Lifts an opponent's edge, 3 mm above the floor, at the front of a small robot. It lies against a second fork plate on its outer side. Datum: floor under the wheel axis, x forward, y up, mm.

- Deck: y = 47.5 to 50, with a slot for the forks that ends at x = 68.
- Bottom plate: y = 15 to 17.5, slot ending at x = 80. Behind it, an opening from x = 63 to 66.6, 3.1 wide.
- Two crossbars, 2.5 thick, with tabs 9.08 long that begin 3 from the bar's straight edge. Upper bar: edge at (68, 47.3), hanging straight down, front face at x = 68. Lower bar: edge at (104.6, 9.8), sloping 12 degrees down to the front, top face on that line.
- Ramming: 20 N to the rear, possibly on one plate.
- Must go on and come off by hand, without tools, yet stay on in a fight.
- 10,000 a year.

The tip is the first decision: its front edge runs from 0.3 to 1.8 mm above the floor, low enough for the 3 mm edge, and the top then climbs at 31 degrees to lift. A raised floor joint will catch it.

Slots from the rear slide over both body plates. Their closed ends meet the plates' slots at x = 68 and 80, so ramming presses wood on wood. If one end takes all 20 N, that is 3.2 MPa at the deck and 4.3 MPa at the bottom plate, where the jaw's slit leaves only 1.88 mm of the plate's 2.5 mm to bear on.

To hold the fork on, a barb on the lower jaw rises 0.5 mm into the bottom plate's opening. It has a 19 degree ramp going on and a 54 degree flank coming off. A slit 0.8 mm wide carries the jaw's root about 12 mm further forward, so the wood can spring.

I laser-cut it from 2.5 mm plywood. Crossbar slots are 9 mm long for a press fit. There are five teeth below the knee and a 2 mm hole near the tip.

CAD program (build123d, mm):

```python
"""Inner fork. Straight above the knee, toothed below it."""

from build123d import *

PLY = 2.5  # basswood model plywood, 2.4 to 2.6
PLAY = 0.2  # no joint grips on the sheet's thickness
SLOT = PLY + PLAY
LEAD_IN = 0.5  # chamfer at the mouths of slots
TYRE_D = 65
AXLE_Z = TYRE_D / 2
PLATE_GAP = 30
BOTTOM_TOP = AXLE_Z - PLATE_GAP / 2
DECK_Z = AXLE_Z + PLATE_GAP / 2
FORK_REAR = 62
FORK_TOP = 55.5
FORK_BROW = 78.3
FORK_KNEE = (87, 30.5)
FORK_DIP = (112.5, 13.3)
FORK_HOOK = (115.5, 17)
FORK_TIP = (140.5, 1.8)
FORK_SKIM = 0.3  # the tips pass so far over the floor
FORK_SOLE = ((122, FORK_SKIM), (80, 10.5))
FORK_HOLE = (128.5, 3.5)
FORK_HOLE_D = 2
DECK_LAP = 68  # the slots of fork and plate meet here
BOTTOM_LAP = 80
JAW_END_Z = 12.2  # the lower jaw tapers
JAW_SLIT = (12, 0.8)  # runs parallel to the sole and lets an inner fork's lower jaw spring
JAW_SLIT_SLOPE = 13.5
BARB_H = 0.5  # barb on that jaw, above the plate's underside
CATCH_L = 4
CATCH_RAMP = 2  # lead-in, 19 degrees
CATCH_BACK = 0.5  # holding flank, 54 degrees
LOW_TEETH = 5
LOW_TEETH_END = (110, 14.2)
TOOTH_H = 1.3
BAR_TAB_FROM = 3
BAR_TAB = 9
UPPER_BAR = (68, DECK_Z - 0.2)
UPPER_BAR_TILT = 90
LOWER_BAR = (104.6, 9.8)
LOWER_BAR_TILT = 12


def jaw(depth, width):
    """A slot that runs in from an edge at the origin along +x, with a lead-in at its mouth."""
    half = width / 2
    with BuildSketch() as sketch:
        Polygon((0, -half - LEAD_IN), (LEAD_IN, -half), (depth, -half), (depth, half), (LEAD_IN, half), (0, half + LEAD_IN), align=None)
    return sketch.sketch


def teeth(start, end, count):
    """Three points for each round tooth of a row along a fork's upper edge."""
    start, step = Vector(start), (Vector(end) - Vector(start)) / count
    rise = Vector(-step.Y, step.X).normalized() * TOOTH_H
    return [(start + step * k, start + step * (k + 0.5) + rise, start + step * (k + 1)) for k in range(count)]


edge = [((FORK_BROW, FORK_TOP), FORK_KNEE), *teeth(FORK_KNEE, LOW_TEETH_END, LOW_TEETH), (LOW_TEETH_END, FORK_DIP)]
barbed = True

with BuildPart() as plate:
    with BuildSketch() as outline:
        with BuildLine():
            Polyline(FORK_DIP, FORK_HOOK, FORK_TIP, (FORK_TIP[0], FORK_SKIM), *FORK_SOLE, (FORK_REAR, JAW_END_Z), (FORK_REAR, FORK_TOP), (FORK_BROW, FORK_TOP))
            for points in edge:
                if len(points) == 3:
                    ThreePointArc(*points)
                else:
                    Line(*points)
        make_face()
        fillet(outline.vertices().group_by(Axis.X)[0], 1.2)
        for lap, z in ((DECK_LAP, DECK_Z + SLOT / 2), (BOTTOM_LAP, BOTTOM_TOP - SLOT / 2)):
            with Locations((FORK_REAR, z)):
                add(jaw(lap - FORK_REAR, SLOT), mode=Mode.SUBTRACT)
        if barbed:
            with Locations((FORK_REAR + LEAD_IN, BOTTOM_TOP - SLOT)):
                Polygon((0, 0), (CATCH_L, 0), (CATCH_L - CATCH_BACK, PLAY + BARB_H), (CATCH_RAMP, PLAY + BARB_H), align=None)
            with Locations(Location((BOTTOM_LAP, BOTTOM_TOP - SLOT), -JAW_SLIT_SLOPE)), Locations((-JAW_SLIT[1], 0)):
                SlotOverall(sum(JAW_SLIT), JAW_SLIT[1], align=Align.MIN, mode=Mode.SUBTRACT)
        for at, tilt in ((UPPER_BAR, UPPER_BAR_TILT), (LOWER_BAR, LOWER_BAR_TILT)):
            with Locations(Location(at, -tilt)), Locations((BAR_TAB_FROM, PLAY / 2)):
                Rectangle(BAR_TAB, SLOT, align=(Align.MIN, Align.MAX), mode=Mode.SUBTRACT)
        with Locations(FORK_HOLE):
            Circle(FORK_HOLE_D / 2, mode=Mode.SUBTRACT)
    extrude(amount=PLY)

result = plate.part
```
